Each side of a reel trolley needs a member between its sloping front leg and its upright rear leg. Measured from the front foot and the floor, it meets the front leg, a 28 mm tube rising at 65 degrees, at 129 mm along and 412 mm up, and the rear leg, a vertical 28 mm tube, at 610 mm along and 137 mm up; all axes lie in one plane. A flat plate carrying a reel bearing, centred 305 mm along and 478 mm up, is welded to its outer flank, and on one side a sheet strut also ends on it, about 238 mm along. Somebody may stand on it with 1000 N. The trolley lives outdoors and gets wet; 300 are needed a year.

The boot decides the section. Over a level span of 481 mm, 1000 N give 120 N m, which is 153 MPa in a 28 × 1.5 mm tube; 304 yields at about 210 and needs no paint.

A straight tube would pass 167 mm below the reel's axis. I roll it to a radius of 1100 mm, so that it leaves the front leg at 18 degrees and reaches the rear one at 41. That lifts it by 35 mm under the bearing, and the bearing's plate gets by with shorter tabs. A large radius can be rolled without a bending die of its own.

Both ends are notched with a 28.25 mm hole saw in the jig, one along the sloping leg and one along the upright. The saddles fit the tubes closely enough for TIG welding. The tube lies in one plane, so the same part serves left and right.

CAD program (build123d, mm):

```python
"""Brace. Drawn lying flat: x runs from the front foot to the rear, y up from the floor; heights named Z are laid off along y."""

import math
from collections import namedtuple
from functools import cache
from build123d import *

WHEELBASE = 610
TUBE_D = 28
TUBE_WALL = 1.5
KNEE_Z = 135
LOWER_SLOPE = 65
BRACE_Z, BRACE_SLOPES, BRACE_R, BRACE_END_Z = 412, (18, 41), 1100, 137
HANGING = (Align.CENTER, Align.CENTER, Align.MAX)
Bore = namedtuple("Bore", "at along d depth flat ream sink tap tap_depth pitch", defaults=(False, False, 0, 0, 0, 0))


def polar(r, angle, z=0):
    return (r * math.cos(math.radians(angle)), r * math.sin(math.radians(angle)), z)


def mouth(hole, sunk=0):
    """Where a screw or fitting seats in a hole, with z pointing out of it."""
    return Location(Plane(hole.at, z_dir=-Vector(hole.along))) * Pos(0, 0, -sunk)


def drill(*holes):
    for hole in holes:
        with Locations(mouth(hole)):
            Cylinder(hole.d / 2, hole.depth, align=HANGING, mode=Mode.SUBTRACT)
            if hole.tap:
                Cylinder(hole.tap / 2, hole.tap_depth, align=HANGING, mode=Mode.SUBTRACT)
            if hole.sink:
                Cone(hole.d / 2, hole.sink / 2, (hole.sink - hole.d) / 2, align=HANGING, mode=Mode.SUBTRACT)
            if not hole.flat:
                with Locations((0, 0, -hole.depth)):
                    Cone(0, hole.d / 2, 0.3 * hole.d, align=HANGING, mode=Mode.SUBTRACT)


def ring(d, bore):
    return Face(Wire.make_circle(d / 2), [Wire.make_circle(bore / 2)])


def bent_line(points, radii):
    with BuildLine() as line:
        Polyline(*points)
        for point, radius in zip(points[1:-1], radii):
            fillet(line.vertices().sort_by_distance(Vector(point))[0], radius)
    return Wire(line.edges())


def across(path, face):
    return Plane(path @ 0, z_dir=path % 0) * face


BRACE_START = Vector((BRACE_Z - KNEE_Z) / math.tan(math.radians(LOWER_SLOPE)), BRACE_Z)
BRACE_END = Vector(WHEELBASE, BRACE_END_Z)
BRACE_KNEE = Axis(BRACE_START, polar(1, -BRACE_SLOPES[0])).intersect(Axis(BRACE_END, polar(1, -BRACE_SLOPES[1])))
NOTCH_D = TUBE_D + 0.25  # hole saw


def brace_path():
    return bent_line([BRACE_START + Vector(polar(5, -BRACE_SLOPES[0])), BRACE_KNEE, BRACE_END - Vector(polar(6, -BRACE_SLOPES[1]))], [BRACE_R])


def notch(at, along, run=40, past=40):
    """A saddle for the tube that passes through at."""
    return Bore(tuple(Vector(at) + Vector(along) * run), tuple(-Vector(along)), NOTCH_D, run + past)


BRACE_NOTCHES = [notch(BRACE_START, polar(1, LOWER_SLOPE)), notch(BRACE_END, (0, 1, 0))]


@cache
def make_brace():
    path = brace_path()
    with BuildPart() as tube:
        sweep(across(path, ring(TUBE_D, TUBE_D - 2 * TUBE_WALL)), path)
        drill(*BRACE_NOTCHES)
    return tube.part


result = make_brace()
```
